A gear unit's output must drive a floating slotted disc, which passes torque on to a wheel shaft that may run slightly off line. This is the driving half of that coupling. From the shoulder of the gear shaft, the 8 mm shaft reaches 17.5 mm. Its 3 x 3 x 12 mm key is centred at 7.5 mm and stands 1.2 mm out of the shaft. The disc is 19 mm across with a 9 mm bore; its near face is at 13.75 mm and has a slot across it, 6 mm wide and 3.5 mm deep, in which it must slide freely. Screw heads round the shaft leave a space 24 mm across. Torque is 1.4 Nm for long periods and 4.6 Nm at peak, both ways, at 112 rpm. The joint is greased and indoors. Yearly need: 900.

The disc fixes the outside at 19 mm, and its slot calls for a tenon. I make the tenon 5.96 mm wide, which leaves 0.04 mm to slide, and 3.5 mm high, with 0.4 mm lead-ins. The whole hub is 17 mm long.

The 8 mm bore runs through, so the tenon becomes two lugs. At 4.6 Nm each takes about 370 N at a mean radius of 6.2 mm. Over a root of some 34 mm² that is 11 MPa in shear.

I turn it from 303 bar, which cuts cleanly, and ream the bore in the same chucking as the outside so that they run true. The keyway is broached right through. The tenon lies square to it, so the keyway runs out without cutting a lug.

At peak the key presses with 4,600 / 4 = 1,150 N. An M4 set screw, 10 mm from the shoulder end, bears on the key and keeps the hub from creeping. The wall over the keyway is 4.1 mm, nearly six turns of thread.

The model, in CadQuery:

```python
"""Coupling hub. Keyed to the gear unit's output against its shoulder; the set screw bears on the key."""

import cadquery as cq

LEAD_IN = 0.4
WHEEL_U = 175
ROW = 15.5
CHEEK_T = 4.5
HUB_HALF = ROW + CHEEK_T
GEAR_U = 94
GEAR_SHAFT = 8
GEAR_SHOULDER = (12, 2.5)
GEAR_KEY = 3
GEAR_KEYWAY_TO = 5.4
BEARING_W = 7
SPACER_L, HUB_SPACER_L = 13, 6
HUB_U = WHEEL_U - HUB_HALF
OUTER_BEARING_U = HUB_U - HUB_SPACER_L - BEARING_W
INNER_BEARING_U = OUTER_BEARING_U - SPACER_L - BEARING_W
COLLAR_D = 19
COLLAR_T = 2.5
JAW_W = 6
JAW_H = 3.5
JAW_PLAY = 0.04
DISC_L = 9
DISC_FLOAT = 0.25
SHAFT_U = INNER_BEARING_U - COLLAR_T - JAW_H
DISC_U = SHAFT_U + JAW_H - DISC_FLOAT - DISC_L
COUPLING_U = GEAR_U + GEAR_SHOULDER[1]
COUPLING_L = DISC_U - DISC_FLOAT + JAW_H - COUPLING_U
SET_SCREW_D = 4
SET_SCREW_U = 106.5


def round_steps(*points):
    """The half section of a turned piece from (diameter, z) points, to revolve about z."""
    return cq.Workplane("XZ").polyline([(d / 2, z) for d, z in points]).close()


TENON_W = JAW_W - JAW_PLAY


def cut_tenon(body, plane):
    """Leaves a tenon with lead-ins across the end of a collar. The plane's origin lies on that end, and its y points into the piece."""
    cheek = [(TENON_W / 2 - LEAD_IN, 0), (COLLAR_D, 0), (COLLAR_D, JAW_H), (TENON_W / 2, JAW_H), (TENON_W / 2, LEAD_IN)]
    for side in (1, -1):
        body = body.cut(
            cq.Workplane(plane).polyline([(side * x, y) for x, y in cheek]).close().extrude(COLLAR_D, both=True)
        )
    return body


COUPLING_OUTSIDE = [(COLLAR_D - 1, COUPLING_L), (COLLAR_D, COUPLING_L - 0.5), (COLLAR_D, 0)]

hub = (
    round_steps(*COUPLING_OUTSIDE, (GEAR_SHAFT + 2 * LEAD_IN, 0), (GEAR_SHAFT, LEAD_IN), (GEAR_SHAFT, COUPLING_L))
    .revolve(360, (0, 0, 0), (0, 1, 0))
    .cut(cq.Workplane("XY").box(GEAR_KEY, GEAR_KEYWAY_TO, COUPLING_L, centered=(True, False, False)))
    .cut(
        cq.Workplane("XZ", origin=(0, 0, SET_SCREW_U - COUPLING_U))
        .circle(SET_SCREW_D / 2)
        .extrude(-COLLAR_D)
    )
)
hub = cut_tenon(hub, cq.Plane(origin=(0, 0, COUPLING_L), xDir=(0, -1, 0), normal=(1, 0, 0)))

result = hub
```
